End cap of a small motor's case, holding the board and the two sockets by which the motor is plugged in. Positions are from the motor's axis, depths from the case's end face.

- Case: 42.6 wide, 45 high, walls 2 mm; M3 threads at ±17.5, ±18.5.
- Board 1.6 mm thick, up to 34 wide and 38 high. It has 2.4 mm holes for 2.2 mm tapping screws at ±13.5, 4 above, and ±8.7, 17.2 below.
- Sockets soldered to its front, 14 long and 12 high: one 24 wide, centred 8.5 below; one 12 wide, centred 10.5 above. Each has latch ears 3 mm out on both sides, 7 high, and must stand 4 mm out of the cap for its plug to latch.
- Plugs are pushed in and pulled by hand.
- Supply 48 V, 1.5 A a phase; the plastic must not feed a fire.
- Up to 15 mm in front of the case, sockets included.
- 6,000 a year.

The cap sits next to live contacts, so I mould it in PC-ABS of V0 grade. One moulding replaces a plate, spacers and a bezel.

It is 9 mm deep with 2 mm walls. Four posts carry the board 1 mm beyond the rim, inside the case. With 14 mm sockets, that puts their mouths 4 mm out of the face and 13 mm in front of the case. Pulling a plug out presses the board onto the posts; pushing one in loads its four screws. The posts are 4.6 mm thick, with 1.8 mm cored holes for tapping screws.

The openings follow the sockets and their ears with 0.15 mm all round, which keeps most dust out and still lets the board settle on its posts.

Notches at the corners bring the M3 heads down to 5.5 mm above the rim, so they don't stand beyond the face. Small tapered ribs reach 2 mm into the case and centre the cap while its screws go in. Ribs and wall taper opposite ways, so ribs alone would part from the cap's wall over the last 3.5 mm up to the rim and leave a slit only 0.12 mm wide at its mouth; mould steel that thin would break. A pad behind each rib, 2.2 mm wide and 0.3 mm proud of the wall, therefore joins it to the wall right up to the rim. The ribs stand 0.12 mm clear only where they enter the case.

The model, in FreeCAD:

```python
"""Motor cap."""

import math
import FreeCAD as App
import Part
from FreeCAD import Vector

DRAFT = 1  # degrees, on cast and moulded walls
CLEAR = {2: 2.2, 2.5: 2.8, 3: 3.4, 4: 4.5}
CASE_W = 42.6
NOTCH_R = 3.5
WALL = 2  # of the mouldings and the motor case
CASE_H = 45
CASE_SCREWS = [(x * 17.5, z * 18.5) for x in (-1, 1) for z in (-1, 1)]
END_CAP_T, END_CAP_SHOULDER = 9, 5.5
END_CAP_RIB_T, END_CAP_RIB_W, END_CAP_RIB_L, END_CAP_RIB_X = 1.4, 1.8, 2, 3  # tapered pilots in the case
END_CAP_PAD_T, END_CAP_PAD_W = 0.8, 2.2  # pads, half sunk in the cap's wall, that join the ribs to it
SOCKET_PLAY = 0.15  # in the cap
SOCKET_H, SOCKET_L, SOCKET_PROUD, SOCKET_EAR, SOCKET_EAR_H = 12, 14, 4, 3, 7
SIGNAL_SOCKET = (24, -8.5, 6)  # width, height from the motor's axis, contacts in a row
POWER_SOCKET = (12, 10.5, 2)
BOARD_SCREWS = [(side * x, z) for x, z in ((13.5, 4), (8.7, -17.2)) for side in (-1, 1)]  # above and below the signal socket
POST_D = 4.6
POST_HOLE = 1.8
BOARD_SEAT = SOCKET_L - SOCKET_PROUD - END_CAP_T  # behind the cap's rim


def both_sides(half):
    """A whole outline from its right half."""
    return [*half, *[(-u, *rest) for u, *rest in reversed(half)]]


def all_round(quarter):
    """A whole outline from its upper right quarter."""
    return both_sides([*[(u, -v, *rest) for u, v, *rest in reversed(quarter)], *quarter])


def outline(corners, y):
    """A wire square to the y axis, from right-angled corners (x, z, radius)."""
    bends = []
    for i, (x, z, radius) in enumerate(corners):
        corner = Vector(x, y, z)
        last, following = corners[i - 1], corners[(i + 1) % len(corners)]
        back = (Vector(last[0], y, last[1]) - corner).normalize()
        ahead = (Vector(following[0], y, following[1]) - corner).normalize()
        middle = corner + (back + ahead) * (radius * (1 - math.sqrt(0.5)))
        bends.append((corner + back * radius, middle, corner + ahead * radius, radius))
    edges = []
    for i, (start, middle, end, radius) in enumerate(bends):
        if radius > 0:
            edges.append(Part.Arc(start, middle, end).toShape())
        edges.append(Part.LineSegment(end, bends[(i + 1) % len(bends)][0]).toShape())
    return Part.Wire(edges)


def inset(length, draft=DRAFT):
    """How far a drafted wall leans in over its length."""
    return abs(length) * math.tan(math.radians(draft))


def block(width, height, radius, y, length, draft=DRAFT):
    """A drafted block along the y axis, from y on."""
    lean = inset(length, draft)
    end_radius = radius - lean if radius else 0
    return Part.makeLoft([
        outline(all_round([(width / 2, height / 2, radius)]), y),
        outline(all_round([(width / 2 - lean, height / 2 - lean, end_radius)]), y + length),
    ], True, True)


def cored(d, depth, place, draft):
    """A cored hole, from its place towards the front."""
    return Part.makeCone(d / 2, d / 2 - inset(depth, draft), depth, place, Vector(0, -1, 0))


def notched(width, height, screw, reach, radius):
    """The outline of a rectangle whose corners are cut away to reach round their screws."""
    x, z = screw[0] - reach, screw[1] - reach
    return all_round([(width / 2, z, radius), (x, z, reach), (x, height / 2, radius)])


def socket_opening(width, z, y, depth, play=0):
    """Room for a socket with its two latch ears, from y towards the front."""
    body = all_round([(width / 2 + play, SOCKET_H / 2 + play, 1)])
    ears = all_round([(width / 2 + SOCKET_EAR + play, SOCKET_EAR_H / 2 + play, 0.6)])
    body, ears = [Part.Face(outline(corners, y)).extrude(Vector(0, -depth, 0)) for corners in (body, ears)]
    return body.fuse(ears).removeSplitter().translated(Vector(0, 0, z))


def motor_cap_skin():
    """Its origin lies in the middle of its rim."""
    screw = CASE_SCREWS[-1]
    skin = block(CASE_W, CASE_H, 1.7, 0, -END_CAP_T)
    skin = skin.makeFillet(0.8, [e for e in skin.Edges if e.CenterOfMass.y < -END_CAP_T + 0.01])
    notch = block(4 * NOTCH_R, 4 * NOTCH_R, NOTCH_R, -END_CAP_SHOULDER, -END_CAP_T, -DRAFT)  # for the screw heads
    for i in (-1, 1):
        for j in (-1, 1):
            skin = skin.cut(notch.translated(Vector(i * (screw[0] + NOTCH_R), 0, j * (screw[1] + NOTCH_R))))
    return skin


floor, rib_x, rib_z = WALL - END_CAP_T, CASE_W / 2 - WALL, CASE_H / 2 - WALL
cap = motor_cap_skin()

room_w, room_h, reach = CASE_W - 2 * WALL, CASE_H - 2 * WALL, NOTCH_R + WALL - 0.3
lean = inset(floor)
room = Part.makeLoft([
    outline(notched(room_w, room_h, CASE_SCREWS[-1], reach, 0.5), 0),
    outline(notched(room_w - 2 * lean, room_h - 2 * lean, CASE_SCREWS[-1], reach + lean, 0.5 - lean), floor),
], True, True)
cap = cap.cut(room)

for width, z, _ in (SIGNAL_SOCKET, POWER_SOCKET):
    cap = cap.cut(socket_opening(width, z, floor, WALL, SOCKET_PLAY))

# ribs that enter the case
rib_length = END_CAP_RIB_L - floor
side_rib = block(END_CAP_RIB_W, END_CAP_RIB_T, 0, floor, rib_length)
end_rib = block(END_CAP_RIB_T, END_CAP_RIB_W, 0, floor, rib_length)
ribs = [side_rib.translated(Vector(i * (rib_x - END_CAP_RIB_W / 2), 0, 0)) for i in (-1, 1)]
ribs += [end_rib.translated(Vector(i * END_CAP_RIB_X, 0, j * (rib_z - END_CAP_RIB_W / 2)))
         for i in (-1, 1) for j in (-1, 1)]
cap = cap.multiFuse(ribs).removeSplitter()

# pads that close the slit between ribs and wall, up to the rim
side_pad = block(END_CAP_PAD_T, END_CAP_PAD_W, 0, floor, -floor)
end_pad = block(END_CAP_PAD_W, END_CAP_PAD_T, 0, floor, -floor)
pads = [side_pad.translated(Vector(i * rib_x, 0, 0)) for i in (-1, 1)]
pads += [end_pad.translated(Vector(i * END_CAP_RIB_X, 0, j * rib_z)) for i in (-1, 1) for j in (-1, 1)]
cap = cap.multiFuse(pads).removeSplitter()

# posts for the board
post_length = BOARD_SEAT - floor
posts = [Part.makeCone(POST_D / 2, POST_D / 2 - inset(post_length), post_length, Vector(x, floor, z), Vector(0, 1, 0))
         for x, z in BOARD_SCREWS]
cap = cap.multiFuse(posts).removeSplitter()

for x, z in BOARD_SCREWS:
    cap = cap.cut(cored(POST_HOLE, BOARD_SEAT - floor - 1, Vector(x, BOARD_SEAT, z), DRAFT / 2))
for x, z in CASE_SCREWS:
    cap = cap.cut(cored(CLEAR[3] + 0.2, END_CAP_SHOULDER, Vector(x, 0, z), DRAFT))

result = cap
Part.show(result)
```
